In a belt tray, a sloping board shows the buckles. This part supports one end of it, out of sight. It also ties the upright wall behind it to the tray's side. Datum: the foot of that wall's front face, on the floor.

- The sloping board falls away from the wall at 38 degrees. Suede 0.5 mm thick is turned under its upper and lower edges, and the suede's lower surface would meet the floor 60.9 mm from the datum.
- Between the turned edges, 46.5 mm of bare board is free for glue. Its middle is 30.8 mm out and 24.2 mm up.
- The tray's side is a flat upright face square to the wall. Side, wall and floor are all covered in suede.
- Loads: a palm's 100 N from above; a 50 N push on the wall, 50 mm above the floor, away from this part.
- One at each end of the tray, 4,000 a year.

The part is a triangle of 3 mm MDF, 47.6 mm high against the wall and 55.8 mm long on the floor. Its flat side is glued to the tray's side.

Its slope follows the suede's underside. Glue holds better on bare board, so the middle 42.5 mm rises by 0.5 mm to reach it, and this seat stays 2 mm clear of the suede at each end. If the palm's whole 100 N lands on this one part, the seat carries 100/(42.5 × 3) = 0.8 MPa.

A full point at the foot would be a feather edge that crumbles in handling, so the toe is cut off 4 mm high.

The 50 N push pulls on the upright edge: 50/(47.6 × 3) = 0.35 MPa on average, and more near the top. It acts 26.2 mm above the edge's middle, which adds 6 × 50 × 26.2/(3 × 47.6²) = 1.2 MPa there, so the top sees about 1.5 MPa if this bond takes the whole push. MDF itself splits across its thickness at about 0.6 MPa, and the wall and the tray's side are covered in suede. Both bonds need a test in the tray, with the push 50 mm up, before the part is made in numbers.

The outline is routed in one pass. Both faces are alike, so one shape serves both ends.

The part in CadQuery (millimetres):

```python
"""End wedge, drawn lying on its side: x runs out from the foot of the wall, y is up."""

from math import cos, radians, tan
import cadquery as cq

DEPTH = 180
SLOT_LENGTH = 93
RAMP_WIDTH = 77.5  # down to the floor behind the front wall
RAMP_ANGLE = 38
WALL = 4  # MDF inside the walls
BOARD = 3  # MDF inside base, rails, dividers and ramp
CARD = 1  # card inside and behind the liners
SKIN = 0.5  # leather and suede
FOLD = 0.5  # inside radius of every fold; the boards' edges are sanded to it but drawn sharp
TOE = 4  # blunt end of the wedges under the ramp
RAMP_TURN = 15  # suede turned under the ramp
TURN_GAP = 2  # between a turn-in and the filler or seat beside it
BOX_DEPTH = DEPTH - 2 * SKIN
COVERED = BOARD + 2 * SKIN
PAD = CARD + 2 * SKIN
ROUND = FOLD + SKIN  # outside radius of a fold
OPEN_DEPTH = BOX_DEPTH - 2 * (WALL + SKIN)
IN_DEPTH = OPEN_DEPTH - 2 * PAD
RAILS = [COVERED / 2 - IN_DEPTH / 2 + i * (SLOT_LENGTH + COVERED) for i in range(2)]
SLOPE = radians(RAMP_ANGLE)
RAMP_FLAT = RAMP_WIDTH - 2 * FOLD
RAMP_HEAD = RAILS[1] + COVERED / 2
RAMP_FOOT = RAMP_HEAD + ROUND + RAMP_FLAT * cos(SLOPE)
RAMP_TIP = RAMP_FOOT - ROUND * tan(SLOPE / 2)  # where the plane of its turn-ins meets the floor
RAMP_SEAT = RAMP_FLAT - 2 * (RAMP_TURN + TURN_GAP)  # its bare board between them
RAMP = cq.Location((RAMP_FOOT, ROUND, 0), (0, 0, 1), -RAMP_ANGLE) * cq.Location(
    (-RAMP_FLAT / 2, -FOLD, 0)
)  # the middle of that seat, seen from the side


def oblong(width, bottom, top):
    return [(-width / 2, bottom), (-width / 2, top), (width / 2, top), (width / 2, bottom)]


def wedge(x):
    """What carries the ramp, from x to its blunt toe, with a seat that rises between the turn-ins to the bare board."""
    toe = RAMP_TIP - TOE / tan(SLOPE)
    seat = [(RAMP * cq.Location((u, v, 0))).toTuple()[0][:2] for u, v in oblong(RAMP_SEAT, -SKIN, 0)]
    return [(x, 0), (x, (RAMP_TIP - x) * tan(SLOPE)), *seat, (toe, TOE), (toe, 0)]


# Carries an end of the ramp, and ties that end of the cross wall to the side
support = (
    cq.Workplane("XY")
    .polyline([(x - RAMP_HEAD, y) for x, y in wedge(RAMP_HEAD)])
    .close()
    .extrude(BOARD)
)

result = support
```
